- Carries and drives one wheel of a small indoor robot, 0.08 N m at most.
- Datum: inboard face of the inner retaining clip; outward is positive.
- Bush and clutch dog press on; their hexagon holes are 2.94 mm across flats. The bush lies from −3.65 to 0, the dog from 9.3 to 15.15 mm.
- Between clip and dog a spring pushes with up to 18.5 N, and a gear with a 3.6 mm round bore slides.
- Clips: DIN 6799 for a 2.3 mm groove, 0.6 mm thick, at 0 and 15.15 mm.
- Wheel: hexagon socket from 16.05 to 25.95 mm, held by an M2 × 5 screw through its 1.5 mm floor.
- Wheel load: 3.5 N at 23.9 mm.
- A wall stands at −4.4 mm; the axle floats 0.25 mm each way.
- Number: 20,000 a year.

Three neighbours want a hexagon, so the axle starts as drawn hexagon bar, 3 mm across flats. The flats carry the torque with no key or pin to fit. Free-cutting steel suits the small grooves and the thread.

It is 30 mm long, from −4.05 to 25.95 mm. That fills the wheel's socket and clears the wall by 0.1 mm at full float.

Two grooves, 2.3 mm across and 0.65 mm wide, take the clips, which hold the spring's thrust within the axle. The outer groove is the weakest section, since all torque passes it. Bending is 3.5 × 8.7 = 30 N mm, or 25 MPa; torsion is 80 / (π × 2.3³/16) = 33 MPa. Together they make about 63 MPa, far below yield.

The outer end is drilled 6 mm deep and tapped M2 for 4.5 mm; the screw uses 3.5 mm. The drill stops well short of the groove. Both ends are chamfered so that the pressed parts start straight.

CAD program (build123d, mm):

```python
"""Axle. Hexagon bar with two clip grooves; its outer end is tapped for the wheel's screw.

z runs outward from the axle's inner end; the brief's datum lies at z = 4.05.
CASE_IN and CASE_OUT, the inside faces of the gear case, and AXLE_FROM are measured from the robot's middle.
"""

import math
from build123d import *

CASE_IN = 34.8
CASE_OUT = 48.6
CASE_END = 2.2
AXLE_AF = 3
AXLE_FROM = 32
AXLE_L = 30
END_FLOAT = 0.25
AXLE_CHAMFER, CLIP_GROOVE, CLIP_D, CLIP_T = 0.3, 2.3, 6, 0.6  # E-clips DIN 6799
AXLE_THREAD = 2
AXLE_PITCH = 0.4
AXLE_TAPPED = 4.5
AXLE_DRILLED = 6


def tan(degrees):
    return math.tan(math.radians(degrees))


def post(x, y, d, z0, z1, draft=0.0):
    """A round post of diameter d at z0 that narrows toward z1 by the draft; a negative draft widens it."""
    plane = Plane((x, y, z0), (1, 0, 0), (0, 0, z1 - z0))
    length = abs(z1 - z0)
    return Solid.make_cone(d / 2, d / 2 - length * tan(draft), length, plane) if draft else Solid.make_cylinder(d / 2, length, plane)


def turned(profile):
    """A solid of revolution about z from (radius, z) corners."""
    with BuildPart() as solid:
        with BuildSketch(Plane.XZ):
            Polygon(*profile, align=None)
        revolve(axis=Axis.Z)
    return solid.part.solid()


def hexagon(flats, z0, z1, draft=0.0):
    with BuildPart() as solid:
        with BuildSketch(Plane.XY.offset(z0)):
            RegularPolygon(flats / 2, 6, major_radius=False)
        extrude(amount=z1 - z0, taper=draft)
    return solid.part.solid()


CLIPS_AT = (CASE_IN + END_FLOAT + 1, CASE_OUT + CASE_END + END_FLOAT + 0.15)  # spring, output gear and dog lie between two clips, so the case takes no thrust
GROOVE_W = CLIP_T + 0.05
GROOVES = [x - AXLE_FROM - (GROOVE_W - CLIP_T) / 2 for x in CLIPS_AT]
TAP_DRILL, AXLE_CORNER = AXLE_THREAD - AXLE_PITCH, AXLE_AF / math.cos(math.radians(30))

end, drilled = AXLE_CORNER / 2 - AXLE_CHAMFER, AXLE_L - AXLE_DRILLED
with BuildPart() as axle:
    add(hexagon(AXLE_AF, 0, AXLE_L))
    add(turned([(0, 0), (end, 0), (end + 1, 1), (end + 1, AXLE_L - 1), (end, AXLE_L), (0, AXLE_L)]), mode=Mode.INTERSECT)
    add([turned([(CLIP_GROOVE / 2, z), (CLIP_D, z), (CLIP_D, z + GROOVE_W), (CLIP_GROOVE / 2, z + GROOVE_W)]) for z in GROOVES], mode=Mode.SUBTRACT)
    add(turned([(0, AXLE_L), (TAP_DRILL / 2, AXLE_L), (TAP_DRILL / 2, drilled), (0, drilled - TAP_DRILL / 2 * tan(31))]), mode=Mode.SUBTRACT)
    add(post(0, 0, AXLE_THREAD, AXLE_L, AXLE_L - AXLE_TAPPED), mode=Mode.SUBTRACT)

result = axle.part
```
